- The threaded core of a thumb knob that clamps a microphone's tilt. Each microphone has two: 100,000 a year.
- Depths are from the outer face of a disc spring, inward. The spring is 10 mm across with a 5.2 mm bore, and the stud must press it with 150 N, or flat if overtightened.
- Nut: M5 × 0.8. Its mouth is at 1.35 mm, relieved to 5.3 mm across down to 2.55 mm; the thread ends at 11.35 mm. Beyond it, at about 12 mm, stands the edge of a plastic deck.
- Knob: aluminium, with a blind bore 10 mm across and 4 mm deep above the spring. It must never slip on the stud or come off.
- Fingers turn it with up to 0.6 N m, many times.
- Dry indoor air.

This is a short screw with a wide, low head, and at 100,000 a year it is cold headed from C10C wire. Thread and knurl are rolled, then it is zinc plated.

The head is 10 mm across, so it covers the whole spring. The 150 N therefore passes from stud to spring, and the knob carries only torque. The head is 4 mm high and fills the knob's bore. It takes about 16 mm of 5 mm wire, roughly three diameters, which two blows can gather.

The head's rim is knurled and pressed into the knob. 0.6 N m at 5 mm is 120 N round the rim, which the teeth carry in the softer aluminium.

The shank is 10 mm long and stops 1.35 mm short of the nut's inner end, about 2 mm clear of the plastic deck. About 7 mm of thread engages. The first 1 mm under the head is plain, and stays outside the nut. Chamfers of 0.5 mm start both thread and press fit.

The part in CadQuery (millimetres):

```python
"""Stud."""

import cadquery as cq

STUD_D = 5
STUD_L = 10
STUD_HEAD = 10
STUD_HEAD_H = 4
STUD_EDGE = 0.5
KNURL = 0.08  # the stud is that much tight as a blank; its rolled teeth add 0.3 and aren't drawn

head = cq.Workplane("XY").circle((STUD_HEAD + KNURL) / 2).extrude(STUD_HEAD_H)
shank = cq.Workplane("XY").circle(STUD_D / 2).extrude(-STUD_L)

result = head.union(shank).faces("<Z or >Z").edges().chamfer(STUD_EDGE)
```
